- Turns the plastic bolts of a toy kit, in the hands of a child of five or more.
- Each bolt head has a square socket, 6 mm wide and 4.5 mm deep.
- The deepest bolt head lies 25.5 mm behind the fronts of two wheels that stand 17.5 mm apart. The driver should reach it.
- Normal tightening takes about 0.1 N m. The weakest thread strips at about 1.1 N m.
- It may be dropped on a hard floor.
- It is packed loose with the other pieces and adds to a kit limited to 220 g.
- 50,000 a year.

The bit is a 5.6 mm square, 5 mm long, slightly tapered and chamfered, so it finds a 6 mm socket easily. Behind it the blade stays 8 mm across for 26 mm, enough to pass between the wheels before it widens into the handle.

A solid bar would be heavy and would sink as it cools. The blade is therefore a cross of 3.2 mm fins. Its torsion constant is about 140 mm⁴, so normal tightening makes 100 × 3.2 / 140 = 2.3 MPa. At 1.1 N m it would see 25 MPa, and the bit 1100 / (0.208 × 5.6³) = 30 MPa, near the limit of ABS, so an abused driver gives out about when the weakest thread does.

The handle is 18 mm thick and 50 mm long. Pockets between its seven ribs save plastic and give grip. The mould splits along the axis, and each half forms the pockets on its own side.

The part in CadQuery (millimetres):

```python
"""Screwdriver. A ribbed handle from z = 0, a cross-shaped blade, and a square bit for the bolts' sockets."""

from math import radians, tan
import cadquery as cq

DRAFT = 1
SHOULDER_DRAFT = 1.5  # of the handle's end face, which is square to the axis that the mould parts along
SOCKET = 6
LEAD_IN = 0.4
HANDLE_D, HANDLE_L, HANDLE_RIBS, FIN_T = 18, 50, 7, 2
BLADE_D, BLADE_L, BLADE_FIN_T, BIT_L, BIT_PLAY = 8, 35, 3.2, 5, 0.4
DISH = tan(radians(SHOULDER_DRAFT))

r, bit_z = HANDLE_D / 2, HANDLE_L + BLADE_L
body = (
    cq.Workplane("XZ")
    .polyline([(0, 0), (r - 1, r * DISH), (r, 1), (r, HANDLE_L), (BLADE_D / 2, HANDLE_L + r), (BLADE_D / 2, bit_z), (0, bit_z)])
    .close()
    .revolve(360, (0, 0, 0), (0, 1, 0))
)

# The pockets are drawn at their wide, outer end and narrow towards the middle
step = (HANDLE_L - FIN_T) / (HANDLE_RIBS - 1)
flare = 2 * r * tan(radians(DRAFT))
handle_pockets = (
    cq.Workplane("ZX", origin=(0, -r - FIN_T / 2, HANDLE_L / 2))
    .rarray(step, r + FIN_T, HANDLE_RIBS - 1, 2)
    .rect(step - FIN_T + flare, r + flare)
    .extrude(r, taper=DRAFT)
)
blade_pockets = (
    cq.Workplane("ZX", origin=(0, -r - BLADE_FIN_T / 2, HANDLE_L + (BLADE_L - FIN_T) / 2))
    .rarray(1, r + BLADE_FIN_T, 1, 2)
    .rect(BLADE_L - FIN_T + flare, r + flare)
    .extrude(r, taper=DRAFT)
)
for pockets in (handle_pockets, blade_pockets):
    body = body.cut(pockets).cut(pockets.mirror("XZ"))

bit = (
    cq.Workplane("XY", origin=(0, 0, bit_z))
    .placeSketch(cq.Sketch().rect(SOCKET - BIT_PLAY, SOCKET - BIT_PLAY, angle=45).vertices().fillet(0.7))
    .extrude(BIT_L, taper=DRAFT)
)

result = body.union(bit).faces(">Z").edges().chamfer(LEAD_IN)
```
